- Three of these pass torque between two steel parts that must stay electrically apart: an earthed flange and a bracket at welding voltage.
- Datum: the flange's face. A hardened pin, 16 mm in diameter, stands 20 mm out of it.
- The bracket's face is 4 mm away. In it, opposite the pin, is a blind seat 22 mm in diameter and 19 mm deep.
- The three pins stand on a circle of 168 mm. An emergency stop is reckoned at the drive's peak torque, 2,450 N m, so each pin pushes sideways with 2,450 / (3 × 0.084) = 9,700 N, or 9.7 kN, in either direction.
- No play is allowed, and all three must share the load.
- The bracket comes off for service, and the pins stay in the flange.
- Spatter and dust are kept out by other parts.
- 900 a year.

The bush has to insulate and carry load at once. Phenolic laminate rod does both, and it is turned and parted off.

Over the 16 mm of pin inside the bracket, 9.7 kN presses with 9,700 / (16 × 16) = 38 MPa. Laminate crushes at 100 MPa or more, so it bears this.

Play is removed at both diameters. The outside is 22.05 mm, a press fit in the seat. The bore ends at 15.99 mm, 0.01 mm tight on the pin. It is finished only after the bush is pressed into the bracket, since pressing closes it. Boring all three in one set-up also puts them on the pins' true pattern, so that they share the load.

At 22.5 mm long, the bush bridges the 4 mm gap and covers the pin there too. It stops 0.5 mm short of the seat's floor, so it never holds the joint apart. The wall is 3 mm.

The part in build123d (millimetres):

```python
"""Pin bush. Insulates a drive pin, and is tight on it and in its seat: the three pins carry an emergency stop's torque without play."""

import math
from typing import NamedTuple
from build123d import *

class Holes(NamedTuple):
    """Like holes in one face. "out" is the face's normal; the depth of a blind tapped hole is that of its thread."""

    spots: list
    d: float
    depth: float
    out: tuple = (0, 0, 1)
    tapped: bool = False
    blind: bool = False
    reamed: bool = False
    counterbore: tuple = None
    countersink: float = None
    fine: float = None

    @property
    def pitch(self):
        return self.fine or PITCH[self.d]

    @property
    def tap_drill(self):
        return self.d - self.fine if self.fine else TAP_DRILL[self.d]


class Turned(NamedTuple):
    """A round piece: its outside and its bore as steps (diameter, from z, to z), and the chamfer on its edges.

    "lead" is a cone in place of the outside's first chamfer: its smallest diameter, and its length.
    """

    outside: list
    inside: list = []
    edge: float = 0.5
    lead: tuple = None


def ring(circle, count, z, first=0, centre=(0, 0)):
    """Evenly spaced spots on a bolt circle."""
    return [polar(circle, first + 360 * k / count, z, centre) for k in range(count)]


def polar(circle, angle, z, centre=(0, 0)):
    return (centre[0] + circle / 2 * math.cos(math.radians(angle)), centre[1] + circle / 2 * math.sin(math.radians(angle)), z)


DOWN = (0, 0, -1)
PITCH = {4: 0.7, 5: 0.8, 6: 1, 8: 1.25, 10: 1.5, 12: 1.75}
TAP_DRILL = {4: 3.3, 5: 4.2, 6: 5, 8: 6.8, 10: 8.5, 12: 10.2}
RUN_OUT = 2  # pitches drilled past a blind thread
SEAT_PRESS = 0.05
BUSH_SEATS = Holes(ring(168, 3, 0, 20), 22, 19, DOWN, blind=True)  # in the bracket, opposite the drive pins
INSULATOR_T = 4
DRIVE_PIN_D = 16
BUSH_L = INSULATOR_T + BUSH_SEATS.depth - 0.5
BUSH_PRESS = 0.01  # on the pin; the bore is sized last, once the bush is pressed into the bracket
PIN_BUSH = Turned([(BUSH_SEATS.d + SEAT_PRESS, 0, BUSH_L)], [(DRIVE_PIN_D - BUSH_PRESS, 0, BUSH_L)])


def drill(*patterns):
    """Cuts hole patterns into the piece being built."""
    for holes in patterns:
        down = (Align.CENTER, Align.CENTER, Align.MAX)
        with Locations(*[Plane(spot, z_dir=holes.out) for spot in holes.spots]):
            Cylinder(holes.d / 2, holes.depth, align=down, mode=Mode.SUBTRACT)
            if holes.tapped and holes.blind:
                Cylinder(holes.tap_drill / 2, holes.depth + RUN_OUT * holes.pitch, align=down, mode=Mode.SUBTRACT)
            if holes.counterbore:
                Cylinder(holes.counterbore[0] / 2, holes.counterbore[1], align=down, mode=Mode.SUBTRACT)
            if holes.countersink:
                Cone(holes.d / 2, holes.countersink / 2, (holes.countersink - holes.d) / 2, align=down, mode=Mode.SUBTRACT)


def stepped(steps, edge, outward, lead=None):
    """The (diameter, z) points along a row of steps, with each edge that stands out chamfered."""
    points = []
    for k, (d, z0, z1) in enumerate(steps):
        ends = []
        for z, inward, other in ((z0, 1, k - 1), (z1, -1, k + 1)):
            rise = outward * (d - steps[other][0]) / 2 if 0 <= other < len(steps) else math.inf
            size = min(edge, rise, (z1 - z0) / 2.5)
            ends += [(d - 2 * outward * size, z), (d, z + inward * size)][::inward] if size > 0 else [(d, z)]
        points += [p for p in ends if not points or math.dist(p, points[-1]) > 1e-6]
    if lead:
        points[:2] = [(lead[0], steps[0][1]), (steps[0][0], steps[0][1] + lead[1])]
    return points


def half_section(piece):
    """The sketch that a round piece is revolved from."""
    outside = stepped(piece.outside, piece.edge, 1, piece.lead)
    inside = stepped(piece.inside, piece.edge, -1) or [(0, outside[0][1]), (0, outside[-1][1])]
    with BuildSketch(Plane.XZ) as sketch:
        Polygon(*[(d / 2, z) for d, z in outside + inside[::-1]], align=None)
    return sketch.sketch


def revolved(piece, *patterns):
    """A round piece with its hole patterns."""
    with BuildPart() as part:
        revolve(half_section(piece), Axis.Z)
        drill(*patterns)
    return part.part


result = revolved(PIN_BUSH)
```
